A load platen tilts at the tip of a manipulator's arm. It hangs on two cheeks, one on each side of the arm, and this part is the axle between them.

Distances are from the arm's middle plane:
- Two ball bearings, 30 mm bore and 13 mm wide, from 43 to 56 mm on each side.
- Two cheeks with reamed 30 mm holes, from 57 to 72 mm on each side. Each has a set screw pointing at the axle.
- On one side a chain sprocket, 30 mm bore, from 72 to 107.7 mm. It is screwed to the cheek, which takes the torque.
- Chain pull, at 97 mm: 5.4 kN with the rated load, and at most 6.35 kN, when the torque limiter on the drive's handwheel slips.
- The axle goes in from the sprocket's side, through cheeks and bearings already in line. The sprocket is then pushed over its end. It must come out again for a bearing change, though it will be bonded into the bearings.

Since the cheek takes the torque, the axle only bends, and it needs no key or spline. It can be one plain diameter from end to end, which also lets it slide through cheeks and bearings in a single push.

That diameter is 29.97 mm: 0.03 mm under the bores, enough to slide and thin enough for retaining compound to fill. At worst the chain's full pull acts on the overhang beyond the near bearing: 6.35 kN x 47.5 mm = 302 N m, or 114 MPa. Heat-treated 42CrMo4 takes that easily and resists marking by the set screws.

The axle is 179 mm long. It ends flush with the far cheek and 0.7 mm inside the sprocket's face, so it supports and centres the sprocket along almost its whole bore. Chamfers of 0.8 mm help it find each bore.

An M12 thread in the sprocket end takes a puller, because a bonded axle can't be drawn by hand.

CAD program (build123d, mm):

```python
"""Tilt shaft."""

from functools import cache
from build123d import *

ARM_TUBE = (100, 100, 5, 10)
ARM_HALF = ARM_TUBE[0] / 2
CHAIN_Y = 97
AXLE_D = 29.97
SHAFT_END = CHAIN_Y + 10
CARTRIDGE_FLANGE = (96, 6)
SHIM_T = 1
CHEEK_Y = ARM_HALF + CARTRIDGE_FLANGE[1] + SHIM_T
CHEEK_T = 15
PITCH = {3: 0.5, 4: 0.7, 5: 0.8, 6: 1, 8: 1.25, 10: 1.5, 12: 1.75}
BLIND = {6: 14, 8: 16, 10: 18, 12: 22}  # depth of blind threads
Z = Vector(0, 0, 1)
BASE = (Align.CENTER, Align.CENTER, Align.MIN)
CUT = Mode.SUBTRACT


def at(point=(0, 0, 0), up=Z, along=None):
    return Plane(origin=point, x_dir=along, z_dir=up).location


def rod(d, start, way, length, mode=Mode.ADD):
    with Locations(at(start, way)):
        Cylinder(d / 2, length, align=BASE, mode=mode)


def hole(d, start, way, depth):
    rod(d, start, way, depth, CUT)


def tapped(d, start, way):
    """A blind thread, with its core hole three pitches deeper."""
    hole(d, start, way, BLIND[d])
    hole(d - PITCH[d], start, way, BLIND[d] + 3 * PITCH[d])


def outline(*points, mode=Mode.ADD):
    """A polygon, whichever way round its corners are listed."""
    points = [Vector(p) for p in points]
    turn = sum(a.cross(b).Z for a, b in zip(points, points[1:] + points[:1]))
    Polygon(*(points if turn > 0 else points[::-1]), align=None, mode=mode)


def turned(*profile, axis=Plane.XY, mode=Mode.ADD):
    """Revolves corners (diameter, z) or (diameter, z, chamfer) about the plane's normal."""
    corners, points = [Vector(p[0] / 2, p[1]) for p in profile], []
    for k, corner in enumerate(corners):
        sides = (corners[k - 1], corners[(k + 1) % len(corners)]) if len(profile[k]) > 2 else ()
        points += [corner + (side - corner).normalized() * profile[k][2] for side in sides] or [corner]
    with BuildSketch(Plane(axis.origin, axis.x_dir, -axis.y_dir)) as section:
        outline(*points)
    revolve(section.sketch, Axis(axis.origin, axis.z_dir), mode=mode)


@cache
def make_tilt_shaft():
    """An axle: it centres the large sprocket, but carries no torque. The thread is for a puller."""
    far = -CHEEK_Y - CHEEK_T
    with BuildPart() as shaft:
        turned((0, far), (AXLE_D, far, 0.8), (AXLE_D, SHAFT_END, 0.8), (0, SHAFT_END))
        tapped(12, Z * SHAFT_END, -Z)
    return shaft.part


result = make_tilt_shaft()
```
